Two small motors lie crosswise in an open-fronted frame inside a toy robot; this part shuts them in and carries the main circuit board in front of them. Measured from the wheels' axle, the motors' centres are 8.3 mm above and below, and their cans, 20.1 mm across, come flush with the frame's open face 2.6 mm ahead. That face is about 35 mm high and lies between side plates 32.4 mm apart. The frame offers two bosses for 2.2 mm screws, 19.3 mm above and below the axle. The board's back lies 11.2 mm ahead of the axle, and its four holes, for 2.2 mm screws too, are 13 mm up and down and 11 mm to each side. Each motor gives off about 0.8 W when running. The board must stay firm while plugs are pushed in and when the toy falls. Make 150,000 a year.

A plate against the frame's face keeps the motors in with no straps of their own. A flat back does not clamp them: the cans are only flush with that face, so a can 0.1 mm under size in a frame 0.1 mm too deep is loose by 0.2 mm. So the plate's back has two crush ribs across each can, 0.3 mm high and 0.5 mm wide, which still press by 0.1 mm in that case. When can and frame are to size, the ribs' crests and the plate, which bows a little between its screws, take up the 0.3 mm. One rib lies at the plate's middle and one 11 mm toward the motor's shaft, clear of the openings and of the motor's narrower end cap. The board needs to stand 8.6 mm ahead of that face, and I let the same moulding bridge the distance. ABS suits it: nothing slides on it, and screws tap well into it.

The plate is 1.5 mm thick, which leaves posts 7.1 mm long. Each is 4.2 mm across at the board, with a 1.8 mm pilot hole. Three ribs each way, 2.5 mm deep, tie the posts together so that a push on a plug does not flex the thin plate.

Two rounded ears reach past the plate's edges to the frame's screws, 38.6 mm apart, clear of the motors. Four openings of 6 x 6 mm lie between the ribs and let the motors' heat out. The posts and their ribs stand on the front and the crush ribs on the back, so the tool opens straight, without slides.

The model, in build123d:

```python
"""Drive cover. The origin is the middle of the wheels' axle; x points to the robot's back, y up and z along the axle."""

import math
from build123d import *

PIN_DRAFT = 0.6  # on ribs, bosses and bores
PILOT = {2.2: 1.8, 2.6: 2.1}
CLEAR = {2.2: 2.5, 2.6: 2.9}
BOSS = {2.2: 4.2, 2.6: 5}
MOTOR_POLAR = (11.2, 48)
MOTOR_D = 20.1
MOTOR_FLATS = 15.1
FRAME_Z = 16
FRAME_WALL = 1.5
COVER_T, COVER_SCREW_Y = 1.5, 19.3
BOARD_POSTS = (13, 11)  # y and z on the cover
RIB_T = 1
CRUSH_RIB = (6, 0.5, 0.3)  # two across each motor's can: length, width, height
MAIN_Y = -11.2  # the main board's back, along x here


def slope(degrees):
    return math.tan(math.radians(degrees))


def polar(radius, degrees):
    return radius * math.cos(math.radians(degrees)), radius * math.sin(math.radians(degrees))


def rod(start, end, d, draft=0):
    """A boss, pin or hole: d across at start, widening toward end by draft (narrowing, if it is negative)."""
    way = Vector(end) - Vector(start)
    if draft:
        return Solid.make_cone(d / 2, d / 2 + way.length * slope(draft), way.length, Plane(start, z_dir=way))
    return Solid.make_cylinder(d / 2, way.length, Plane(start, z_dir=way))


def pad(start, end, wide, high, draft=PIN_DRAFT, corner=0):
    """A rib, pad or pocket along an axis: wide x high at start (x before y before z), widening toward end by draft."""
    way = Vector(end) - Vector(start)
    plane = Plane(end, x_dir=(0, 1, 0) if abs(way.X) > 1e-6 else (1, 0, 0), z_dir=-way)
    more = way.length * slope(draft)
    with BuildPart() as solid:
        with BuildSketch(plane):
            if corner:
                RectangleRounded(wide + 2 * more, high + 2 * more, corner + more)
            else:
                Rectangle(wide + 2 * more, high + 2 * more)
        extrude(amount=way.length, taper=draft)
    return solid.part


def along(at, way, distance):
    return Vector(at) + Vector(way) * distance


def boss(at, way, length, screw):
    """A screw boss whose end lies at that point; it widens along way to its root."""
    return rod(at, along(at, way, length), BOSS[screw], PIN_DRAFT)


def pilot(at, way, depth, screw):
    """The cored hole in a boss, with its lead-in."""
    with BuildPart() as hole:
        add(rod(along(at, way, -0.1), along(at, way, depth), PILOT[screw], -PIN_DRAFT))
        add(rod(along(at, way, 0.3), along(at, way, -0.15), PILOT[screw] - 0.1, 35))
    return hole.part


X = Vector(1, 0, 0)
HANDS = (1, -1)
MOTOR_AT = polar(*MOTOR_POLAR)
FRAME_FRONT = MOTOR_AT[0] - MOTOR_D / 2
FRAME_HALF = MOTOR_AT[1] + MOTOR_FLATS / 2 + 0.05

face = FRAME_FRONT - COVER_T
posts = [(MAIN_Y, y * BOARD_POSTS[0], z * BOARD_POSTS[1]) for y in HANDS for z in HANDS]
with BuildPart() as cover:
    with BuildSketch(Plane.YZ.offset(face)):
        RectangleRounded(2 * (FRAME_HALF + FRAME_WALL), 2 * FRAME_Z, 2)
        SlotCenterToCenter(2 * COVER_SCREW_Y, 6)
        with GridLocations(2 * COVER_SCREW_Y, 0, 2, 1):
            Circle(CLEAR[2.2] / 2, mode=Mode.SUBTRACT)
        with GridLocations(2 * MOTOR_AT[1] - 4, 11, 2, 2):  # air for the motors
            RectangleRounded(6, 6, 1, mode=Mode.SUBTRACT)
    extrude(amount=COVER_T)
    for y in (-BOARD_POSTS[0], 0, BOARD_POSTS[0]):
        add(pad((face - 2.5, y, 0), (face, y, 0), RIB_T, 2 * BOARD_POSTS[1]))
    for z in (-BOARD_POSTS[1], 0, BOARD_POSTS[1]):
        add(pad((face - 2.5, 0, z), (face, 0, z), 2 * BOARD_POSTS[0], RIB_T))
    long, wide, high = CRUSH_RIB
    for hand in HANDS:  # the upper motor's shaft points to +z, the lower one's to -z
        for z in (0, hand * BOARD_POSTS[1]):
            add(pad((FRAME_FRONT + high, hand * MOTOR_AT[1], z), (FRAME_FRONT, hand * MOTOR_AT[1], z), long, wide))
    add([boss(at, X, face - MAIN_Y, 2.2) for at in posts])
    add([pilot(at, X, face - MAIN_Y, 2.2) for at in posts], mode=Mode.SUBTRACT)

result = cover.part
```
